A toy's speed governor has two weights that swing out and rub inside a fixed cup. This part joins one weight to the shaft and decides at what speed the rubbing starts.

From the shaft's axis: the shaft is 2.9 mm across. The weight is a brass rod, 7 mm across, 10 long and 3.3 g, lying parallel to the shaft with its axis 5.6 mm out at rest. The cup's inside radius is 10.1 mm. The weight should touch at about 1,000 rpm and keep rubbing up to 1,700. It mustn't wander along the shaft, as the cup's bottom is only 0.6 mm from its end. A second weight and arm sit exactly opposite, at the same place on the shaft. The cup stays dry. That makes 16,000 arms a year.

At 1,000 rpm a 3.3 g weight, 6.6 mm out, pulls with about 0.24 N, and it has roughly 1 mm to travel. So the arm needs a stiffness near 0.24 N/mm outward, and along the shaft enough to hold the weight off the cup's bottom. A straight flat leaf would give the second many times over: spring strip 0.1 mm thick and 4 mm wide is 1,600 times as stiff edgewise as flatwise. Bowed, it keeps little of that.

A straight leaf across that small gap would be far too stiff. This one leaves the shaft, runs 3 mm, bows round at 3.6 mm radius and comes back 4.2 mm to the weight, so about 15 mm of strip can bend. I estimate 0.24 N/mm; the speed is to be tested.

The bow costs the stiffness along the shaft. The weight sits 3.6 to 7.8 mm to the side of the strip, 6.1 mm as a root mean square, so a push along the shaft twists the strip. Its twisting stiffness is 80,000 × 4 × 0.1³ / 3 = 107 N mm², which leaves 107 / (6.1² × 15) = 0.19 N/mm, no more than outward. With the toy on its side, the weight's own 0.032 N shifts it 0.17 mm, or about 0.25 mm at its rim as it tilts. The shaft's end play adds 0.15 mm, which makes 0.4 of the 0.6 mm, so it stays clear of the cup's bottom. A sideways knock can still make it touch, which brakes it for a moment.

One end wraps 160° round the shaft, which leaves room for the opposite arm's wrap. The other laps 35° of the weight. Both are soldered, with 0.03 mm allowed for the joint. The strip is formed, then stress relieved.

CAD program (FreeCAD, mm):

```python
"""Governor arm. A leaf, soft outward; along the shaft it gives about as much, by twisting. From about 1,000 rpm the weights rub in the cup, which should hold the shaft to 1,700."""

import math
import FreeCAD as App
import Part
from FreeCAD import Vector

SOLDER_GAP = 0.03


def around(r, angle, about=Vector(0, 0, 0)):
    return about + Vector(r * math.cos(math.radians(angle)), r * math.sin(math.radians(angle)), 0)


SHAFT_D = 2.9
ARM_T, ARM_W, ARM_WRAP, ARM_RUN, ARM_BOW, ARM_REACH, ARM_LAP = 0.1, 4, 160, 3, (3.6, -125), 4.2, 35
WEIGHT_D = 7
ARM_HUB = (SHAFT_D + ARM_T) / 2 + SOLDER_GAP
ARM_CUFF = (WEIGHT_D + ARM_T) / 2 + SOLDER_GAP

BOW_END = 180 + ARM_BOW[1]
BOW_CENTRE = Vector(ARM_BOW[0] - ARM_HUB, ARM_RUN, 0)
WEIGHT_CENTRE = around(ARM_REACH, BOW_END - 90, around(ARM_BOW[0] - ARM_CUFF, BOW_END, BOW_CENTRE))

# Bends of the centre line: centre, radius, first and last angle
ARM_BENDS = [
    (Vector(0, 0, 0), ARM_HUB, 180 + ARM_WRAP, 180),
    (BOW_CENTRE, ARM_BOW[0], 180, BOW_END),
    (WEIGHT_CENTRE, ARM_CUFF, BOW_END, BOW_END - ARM_LAP),
]


def strip(bends, thickness):
    """The section of a bent sheet."""
    outer = [(c, r + thickness / 2, a, b) for c, r, a, b in bends]
    inner = [(c, r - thickness / 2, b, a) for c, r, a, b in reversed(bends)]
    centre, r, _, last = inner[-1]
    end = around(r, last, centre)
    edges = []
    for centre, r, first, last in outer + inner:
        start = around(r, first, centre)
        edges.append(Part.LineSegment(end, start).toShape())
        end = around(r, last, centre)
        edges.append(Part.Arc(start, around(r, (first + last) / 2, centre), end).toShape())
    return Part.Face(Part.Wire(edges))


section = strip(ARM_BENDS, ARM_T).translated(Vector(0, 0, -ARM_W / 2))
result = section.extrude(Vector(0, 0, ARM_W))
Part.show(result)
```
